Holds one long edge of an acrylic window against the inside of a cabinet wall.

- Three M4 studs stand in a row, 250 mm apart, and reach 10.5 mm out of the wall's inner face.
- The pane is 5 mm thick and 589 mm long, centred on the middle stud, with 5.5 mm holes for the studs. Its edge lies 10 mm to one side of the stud row; the window opening begins 12 mm to the other side.
- M4 nuts, 7 mm across flats and 3.2 mm high, hold everything.
- The strip must not show in the opening.
- Solvent mist and regular wiping.
- 480 a year, for upper and lower edges, left and right.

A bare M4 nut would rest on only 0.75 mm of acrylic around the 5.5 mm hole and could crack it. The strip puts 18 mm of steel under each nut and joins all three, so the pane is pressed along its length.

The width follows from the row: 9 mm to each side stays 1 mm inside the pane's edge and 3 mm clear of the opening. Being symmetrical, the same strip fits top and bottom, left and right. It runs 20 mm past the end studs, 540 mm in all.

The studs leave 10.5 − 5 − 3.2 = 2.3 mm for the strip, so 1.5 mm sheet lets the nut engage fully. I laser-cut it from galvanised steel, which needs no paint, with 4.5 mm holes and 2 mm corner radii.

The part in FreeCAD (millimetres):

```python
"""Side strip."""

import FreeCAD as App
import Part
from FreeCAD import Vector


def row(count, pitch, middle=0):
    return [middle + (k - (count - 1) / 2) * pitch for k in range(count)]


SKIN = 1.52
CLEAR = {3: 3.4, 4: 4.5, 5: 5.5, 6: 6.6, 8: 9, 10: 11}
SIDE_STUD_ROW = row(3, 250)

studs = SIDE_STUD_ROW
half_length = max(studs) + 20

strip = Part.makeBox(18, 2 * half_length, SKIN, Vector(-9, -half_length, 0))
upright = [e for e in strip.Edges if e.BoundBox.ZLength > SKIN / 2]
strip = strip.makeFillet(2, upright)

holes = [Part.makeCylinder(CLEAR[4] / 2, SKIN + 2, Vector(0, y, -1)) for y in studs]
strip = strip.cut(holes)

result = strip
Part.show(result)
```
